A head caps a hollow column and its two cable ducts, and carries the port plate of a wafer pod indexer. Datum: the lead screw's axis, x outward, y rear; the column's top is z = 0.

- The plate's seat is at z = 12. The plate leaves room from x = −15 to 14.5, but between y = 76 and 105 a land on it reaches out to x = −8 and down to z = 0.
- The screw's upper 696 bearing (15 × 5 mm) sits at z 0 to 5.
- A 7.9 mm guide rod at (2, −28) rises to z = 6, and an M3 screw from above enters its end.
- M4 threads in column and ducts: (−4.5, 24.5), (6, −48.5), (6, 74.5), (6, −98.5).
- M3 screws from the plate arrive at (2, 20) and (2, −78).
- The plate has 3.02 mm pin holes at (8, 45) and (8, −64).
- 5 mm harnesses come up at (−4, 62) and (−4, −87), and leave beyond the ends.
- Leaning on the plate: 200 N.
- 300 a year.

Most of the features are bores that must agree with each other, so I mill the head from 6061 plate in two set-ups. It is a bar 27 × 185 mm, and 12 mm thick to fill the height between column and plate.

From below come the bearing's press seat, 14.985 mm across and 5 mm deep under a 12.5 mm lip, and a 7.92 mm socket for the rod. The socket is 7 mm deep for 6 mm of rod, so the rod can never lift the head off its column.

The four column screws are countersunk, because the plate lies flat on the top. Two 2.98 mm holes hold pressed dowels that slip into the plate and set the column's position. M3 threads take the plate's screws.

Two slots 8 mm wide, one open at each end of the bar, let the harnesses out lengthwise. At the rear the inner corner is cut away as well.

The part in build123d (millimetres):

```python
"""Right head. The lead screw's axis stands at x = 155, y = 0; the column's top is z = 0."""

import math
from build123d import *

CLEAR = {1.6: 1.8, 2.5: 2.9, 3: 3.4, 4: 4.5, 5: 5.5}
SUNK_HEAD = {m: 2.24 * m for m in (3, 4)}  # ISO 10642
DOWEL_SEAT_D = 2.98
SCREWS = [(-155, 80), (-155, -80), (155, 0)]
RODS = [(-152, 52), (-152, -52), (157, -28)]
ROD_SEAT_D = 7.92
ROD_IN_HEAD = 6
BEARING_D, BEARING_W, BEARING_LIP_D = 15, 5, 12.5  # 696 ball bearing
PRESS_SEAT_D = BEARING_D - 0.015
COLUMN_FRONT = -53
COLUMN_REAR = 29
COLUMN_PORTS, DUCT_PORT = [(150.5, 24.5), (161, -48.5)], (161, 45.5)
RIGHT_PORTS = [*COLUMN_PORTS, (DUCT_PORT[0], COLUMN_REAR + DUCT_PORT[1]), (DUCT_PORT[0], COLUMN_FRONT - DUCT_PORT[1])]
HEAD_T = 12
RIGHT_HEAD_DOWELS = [(163, 45), (163, -64)]
RIGHT_HEAD_SCREWS = [(157, 20), (157, -78)]


def rect(x0, x1, y0, y1, r=0):
    with BuildSketch() as s:
        with Locations(((x0 + x1) / 2, (y0 + y1) / 2)):
            RectangleRounded(x1 - x0, y1 - y0, r) if r else Rectangle(x1 - x0, y1 - y0)
    return s.sketch


def discs(points, d):
    with BuildSketch() as s:
        with Locations(*points):
            Circle(d / 2)
    return s.sketch


def bar(a, b, w):
    """A strip with round ends from a to b."""
    with BuildSketch() as s:
        with Locations(((a[0] + b[0]) / 2, (a[1] + b[1]) / 2)):
            SlotCenterToCenter(math.dist(a, b), w, rotation=math.degrees(math.atan2(b[1] - a[1], b[0] - a[0])))
    return s.sketch


def pad(sketch, z0, z1, on=Plane.XY, mode=Mode.ADD):
    extrude(on.offset(z0) * sketch, amount=z1 - z0, dir=on.z_dir, mode=mode)


def cut(sketch, z0, z1, on=Plane.XY):
    pad(sketch, z0, z1, on, Mode.SUBTRACT)


def drill(points, d, z0, z1, on=Plane.XY):
    cut(discs(points, d), z0, z1, on)


def countersink(points, d, z, way=-1):
    """A 90 degree cone, d across at z."""
    with BuildPart() as cones:
        with Locations(*(Pos(x, y, z) * Rot(0 if way > 0 else 180, 0, 0) for x, y in points)):
            Cone(d / 2, 0.5, d / 2 - 0.5, align=(Align.CENTER, Align.CENTER, Align.MIN))
    add(cones.part, mode=Mode.SUBTRACT)


def sunk(points, m, z, to):
    """Clearance holes from z with the seat of an ISO 10642 head."""
    drill(points, CLEAR[m], z, to)
    countersink(points, SUNK_HEAD[m], z, to - z)


def head(sketch, screws, rods, ports, taps, dowels):
    # The bar on top of a column: it lies in the port plate and carries the screws' floating bearings
    with BuildPart() as p:
        pad(sketch, 0, HEAD_T)
        drill(screws, PRESS_SEAT_D, 0, BEARING_W)
        drill(screws, BEARING_LIP_D, 0, HEAD_T)
        countersink(screws, PRESS_SEAT_D + 0.8, 0, 1)
        drill(rods, ROD_SEAT_D, 0, ROD_IN_HEAD + 1)  # a rod never lifts the head off its column
        countersink(rods, ROD_SEAT_D + 0.8, 0, 1)
        drill(dowels, DOWEL_SEAT_D, 0, HEAD_T)
        drill(rods, CLEAR[3], 0, HEAD_T)
        sunk(ports, 4, HEAD_T, 0)
        drill(taps, 3, 0, HEAD_T)
    return p.part


ways = [bar((150.5, 58), (150.5, 100), 8), rect(130, 150, 72, 100), bar((150.5, -86), (150.5, -120), 8)]

result = head(rect(142, 169, -104.5, 80.5, 2) - ways, SCREWS[2:], RODS[2:], RIGHT_PORTS, RIGHT_HEAD_SCREWS, RIGHT_HEAD_DOWELS)
```
